A pin joins hand lever and link in the lock of a drone's folding arm, and turns a little each time the arm is locked or opened. From the pin's middle, the link's eye takes up 3 mm to each side, with a PTFE-lined bush of 6.04 mm bore, and the lever's two cheeks, bored 6 mm, run from 3.2 to 9 mm; the pin must not come out either way, nor may anything stand further out than 11.5 mm. It carries 1.5 kN across, outdoors and in the wet, and must come apart for new bushes. Build rate: 900 a year.

The lined bush wants a hard, smooth, rust-resistant partner, so the pin is turned from 420 stainless, hardened and ground to 5.96 mm.

There are only 2.5 mm outside each cheek for something to keep it in. A clip would need a groove close to the end, so I drill the pin through and tap it M4 for 7.5 mm from both ends. A low button screw in each end fits the space and comes out with a key. Both are set in thread lock, or the drone's shaking and the pin's own turning could unscrew them and let the pin out.

The pin is 18.2 mm long, 0.2 mm more than the lever is wide. The screws therefore tighten against the pin and not the cheeks, and it stays free to turn.

The tapped holes reach past the shear planes. What is left there is a ring of 15.3 mm², and two of them carry 1.5 kN at 49 MPa, which is little for this steel. Chamfers of 0.3 mm at the ends lead it through the bush without cutting the lining.

CAD program (OpenSCAD, mm):

```openscad
// Knee pin.

$fn = 96;

M4_CORE = 3.3;
PIN_D = 6;
PIN_PLAY = 0.04;
PIN_END_PLAY = 0.2;
PIN_CHAMFER = 0.3;
PIN_THREAD = 7.5;
LEVER_TAIL_W = 18;

grip = LEVER_TAIL_W;
pin_l = grip + PIN_END_PLAY;
eps = 0.01;

// A centred cylinder with both rims chamfered.
module chamfered_cylinder(d, h, c) {
    hull() {
        cylinder(d = d, h = h - 2 * c, center = true);
        cylinder(d = d - 2 * c, h = h, center = true);
    }
}

module pin() {
    difference() {
        chamfered_cylinder(PIN_D - PIN_PLAY, pin_l, PIN_CHAMFER);
        cylinder(d = M4_CORE, h = pin_l + 2 * eps, center = true);
        for (side = [1, -1])
            translate([0, 0, side * (pin_l - PIN_THREAD + eps) / 2])
                cylinder(d = 4, h = PIN_THREAD + eps, center = true);
    }
}

pin();
```
